Body of a 1,000 mm ball-screw slide that lies on its side on an outdoor robot's bridge. Ten a year.

Datum: motor end, middle of the back; x along, y down, z forward.
- Length between end blocks: 1,200 mm. Each block has M5 screws at y = ±33.5, z = 6.5 and 22.5, and 6 mm dowels at z = 14.5.
- Profile rail 15 mm wide, seated at z = 7 against a straight edge. M4 screws every 30 mm from x = 15.
- The carriage is 68 mm wide; its wings pass over the sides at z = 58, out to y = ±52.
- Bridge screws M5 at x = 40, 320, 600, 880 and 1,160, y = ±20.
- Three switches on the lower side, z = 47, at x = 23, 1,100 and 1,155, each with two M3 screws 14 mm apart.
- A jam rolls the rail with 230 N m through two blocks 64 mm apart.
- Rain must drain. Blocks fit without adjustment.

A long part with a constant section calls for an extrusion: an open 6063-T6 channel, 80 mm wide and 56 mm high, sawn to 1,200 mm. Its 4 mm walls leave 2 mm beside the carriage and 2 mm under its wings.

Extrusions are not straight enough for a rail. The section has a pad 9 mm high, which is milled down to 7 mm and leaves a strip standing as the rail's shoulder. Solid ribs in the corners give the end screws 16 mm of thread and hold the reamed dowel holes that place the blocks.

The jam is the hard case. Over half the rail's width, 230 / 0.0075 = 31 kN pulls on the screws. With 40 threads at 30 mm, about five share it, some 6 kN each in M4 threads 7 mm deep. That is close to what they hold and must be proved by a pull test. The screws must be of class 12.9, for an M4 of class 8.8 yields at 5.6 kN.

Three 6.6 mm drains pierce the lower wall just in front of its rib, where water collects. The channel is anodised.

CAD program (build123d, mm):

```python
"""X base."""

from functools import cache
from build123d import *

EAST = (1, 0, 0)
WEST = (-1, 0, 0)
BACK = (0, 1, 0)
FRONT = (0, -1, 0)
UP = (0, 0, 1)
ON_BASE = (Align.CENTER, Align.CENTER, Align.MIN)
SIDES = (-1, 1)
PITCH = {3: 0.5, 4: 0.7, 5: 0.8, 6: 1.0, 8: 1.25, 10: 1.5}
TAP_DRILL = {3: 2.5, 4: 3.3, 5: 4.2, 6: 5.0, 8: 6.8}
CLEAR = {3: 3.4, 4: 4.5, 5: 5.5, 6: 6.6, 8: 9, 10: 11}
CLINCH = {4: (7.9, 2, 5.4), 5: (8.7, 2, 6.4), 6: (11, 4, 8.7)}  # self-clinching nut: across, high, hole
DOWEL = (6, 16)
DOWEL_SEAT = 9
VENT = 6.6  # diameter of the drains
STROKE = {"X": 1000, "Y": 600, "Z": 350}  # what the controller uses
OVERTRAVEL, LIMIT_AT = 15, 2
BASE_W, BASE_H, BASE_WALL, BASE_FLOOR = 80, 56, 4, 5
GUIDE_SEAT, GUIDE_PAD = (20, 7), 9  # the extruded pad is milled down to the seat, and leaves a shoulder for the rail
PORT_Y, PORTS_Z, PORT_BOSS = 33.5, (6.5, 22.5), (28, 28)  # screw ports in the base's ends, with a dowel between each two
BASE_SCREWS_Y = 20
BASE_SCREWS_X = {"X": (40, 320, 600, 880, 1160), "Y": (40, 400, 760), "Z": (450, 530)}
DRAINS = {"X": ((100, 600, 1000), 33), "Y": ((30, 400, 770), 8.5)}  # along the base, and over its back; in the wall that lies low, or in both
GUIDE_W = 15
GUIDE_END = 5
GUIDE_PITCH = {"X": 30, "Y": 60, "Z": 60}  # a jam rolls the X rail, which is ordered with holes at half pitch
CARRIAGE_L = 128
NUT_BRACKET_T = 12
MOTOR_BUFFER_H = 10
TAIL_BUFFER_H = 20
SWITCH_BOLTS = 7
SWITCH_Z = 47
WALL_Y = BASE_W / 2 - BASE_WALL  # the inside of the base's walls
HOME = MOTOR_BUFFER_H + OVERTRAVEL + CARRIAGE_L // 2  # the carriage's middle where the stroke begins
TAIL_ROOM = OVERTRAVEL + NUT_BRACKET_T + TAIL_BUFFER_H  # behind the carriage where it ends
SWITCHES_X = (MOTOR_BUFFER_H + OVERTRAVEL - LIMIT_AT, -100, LIMIT_AT - TAIL_ROOM)  # limit, home, limit
BASE_L = {axis: HOME + stroke + CARRIAGE_L // 2 + TAIL_ROOM for axis, stroke in STROKE.items()}
UPRIGHT_CLIP_AT = 90  # place of a cable clip's hole, which only the Z base has


def aim(spot, way):
    """The place at spot whose z points along way."""
    return Plane(origin=spot, z_dir=way).location


def bore(spots, way, d, depth):
    with Locations(*[aim(spot, way) for spot in spots]):
        Cylinder(d / 2, depth, align=ON_BASE, mode=Mode.SUBTRACT)


def tap(spots, way, m, depth):
    """Blind threads, drilled three pitches deeper."""
    bore(spots, way, TAP_DRILL[m], depth + 3 * PITCH[m])
    bore(spots, way, m, depth)


def slab(xs, ys, zs, mode=Mode.ADD):
    with Locations(tuple(sum(span) / 2 for span in (xs, ys, zs))):
        Box(*(abs(b - a) for a, b in (xs, ys, zs)), mode=mode)


def both(half):
    return (-half, half)


def outline(points, radius=0):
    """A closed outline, with its corners rounded."""
    turning = sum(a[0] * b[1] - b[0] * a[1] for a, b in zip(points, points[1:] + points[:1]))
    with BuildSketch() as face:
        Polygon(*(points if turning > 0 else points[::-1]), align=None)
        if radius:
            fillet(face.vertices(), radius)
    return face.sketch


def symmetric(half):
    return half + [(-u, v) for u, v in reversed(half) if u]


PORTS = [(side * PORT_Y, z) for side in SIDES for z in PORTS_Z]
PORT_DOWELS = [(y, sum(PORTS_Z) / 2) for y in both(PORT_Y)]
PORT_THREAD = 16
UPRIGHT_CLIP_SPOT = (UPRIGHT_CLIP_AT, -BASE_W / 2, PORTS_Z[0])


def base_outline():
    """As it is extruded."""
    wall, (inner, high), pad = WALL_Y, PORT_BOSS, GUIDE_SEAT[0] / 2
    return symmetric([(BASE_W / 2, 0), (BASE_W / 2, BASE_H), (wall, BASE_H), (wall, high), (inner, high), (inner, BASE_FLOOR), (pad, BASE_FLOOR), (pad, GUIDE_PAD)])


def guide_holes(axis):
    count = (BASE_L[axis] - 2 * GUIDE_END - 12) // GUIDE_PITCH[axis] + 1
    return [BASE_L[axis] / 2 + (k - (count - 1) / 2) * GUIDE_PITCH[axis] for k in range(count)]


def switches_x(axis):
    return [x % BASE_L[axis] for x in SWITCHES_X]


def slide_base(axis):
    length = BASE_L[axis]
    with BuildPart() as base:
        extrude(Plane.YZ * outline(base_outline()), amount=length)
        slab((0, length), (-GUIDE_W / 2, GUIDE_SEAT[0] / 2), (GUIDE_SEAT[1], GUIDE_PAD), Mode.SUBTRACT)
        bore([(x, 0, 0) for x in guide_holes(axis)], UP, 4, GUIDE_SEAT[1])
        bore([(x, y, 0) for x in BASE_SCREWS_X[axis] for y in both(BASE_SCREWS_Y)], UP, CLINCH[5][2] if axis == "Z" else CLEAR[5], BASE_FLOOR)
        bore([(x + u, BASE_W / 2, SWITCH_Z) for x in switches_x(axis) for u in both(SWITCH_BOLTS)], FRONT, 3, BASE_WALL)
        for x, way in ((0, EAST), (length, WEST)):
            tap([(x, y, z) for y, z in PORTS], way, 5, PORT_THREAD)
            bore([(x, y, z) for y, z in PORT_DOWELS], way, DOWEL[0], DOWEL_SEAT)
        for side in {"X": (1,), "Y": SIDES, "Z": ()}[axis]:
            xs, z = DRAINS[axis]
            bore([(x, side * BASE_W / 2, z) for x in xs], (0, -side, 0), VENT, BASE_W / 2 - PORT_BOSS[0])
        if axis == "Z":
            bore([UPRIGHT_CLIP_SPOT], BACK, 5, BASE_W / 2 - PORT_BOSS[0])
    return base.part


@cache
def make_x_base():
    return slide_base("X")


result = make_x_base()
```
